Front and rear of a router's welded cabinet each need an upper and a lower rail between two 30 mm square legs that stand 990 mm apart, face to face. Measured from its middle, an upper rail carries the ends of three 30 mm bearers at 0 and ±290 mm, with up to 800 N in all. Cover sheets lie flush on the outer face of every rail, and a floor sheet lies under the lower ones; both are held by 4.2 mm tapping screws at 0 and ±400 mm. One piece should serve all four places, 480 a year.

All four places can share one piece if it has both rows of screw holes. The upper rails then carry three unused holes underneath, which costs less than a second part to stock.

It is 30 x 30 x 1.5 mm S235 box section, sawn to 990 mm. The 30 mm size brings its faces flush with the legs, so the sheets lie flat. Pilot holes of 3.3 mm go through one wall only, three in the outer face and three below.

With 800 N shared by the bearers, the moment in the middle is 400 x 495 − 267 x 290 = 121 N m. That gives roughly 90 MPa at the holes there, well under the steel's 235 MPa. Pinned ends would let the tube sag about 2.5 mm; welding them to the legs reduces that.

The model, in CadQuery:

```python
"""End tube. x runs along it from its middle, z points out of the cabinet, and y points down."""

import cadquery as cq

TAPPING_PILOT = 3.3
TUBE, TUBE_WALL, TUBE_R = 30, 1.5, 3  # box section of the frame
FRAME_W = 1050
END_TUBE_L = FRAME_W - 2 * TUBE
PANEL_SCREW_X = (-400, 0, 400)


def rounded_bar(length, width, radius):
    return cq.Workplane("XY").box(length, width, width).edges("|X").fillet(radius)


def box_section(length):
    bore = rounded_bar(length, TUBE - 2 * TUBE_WALL, TUBE_R - TUBE_WALL)
    return rounded_bar(length, TUBE, TUBE_R).cut(bore)


length = END_TUBE_L
screws = PANEL_SCREW_X
floor_screws = PANEL_SCREW_X

tube = box_section(length)
tube = (
    tube.copyWorkplane(cq.Workplane("XY", origin=(0, 0, TUBE / 2)))
    .pushPoints([(x, 0) for x in screws])
    .hole(TAPPING_PILOT, 2 * TUBE_WALL)
)
tube = (
    tube.copyWorkplane(cq.Workplane("ZX", origin=(0, TUBE / 2, 0)))
    .pushPoints([(0, x) for x in floor_screws])
    .hole(TAPPING_PILOT, 2 * TUBE_WALL)
)

result = tube
```
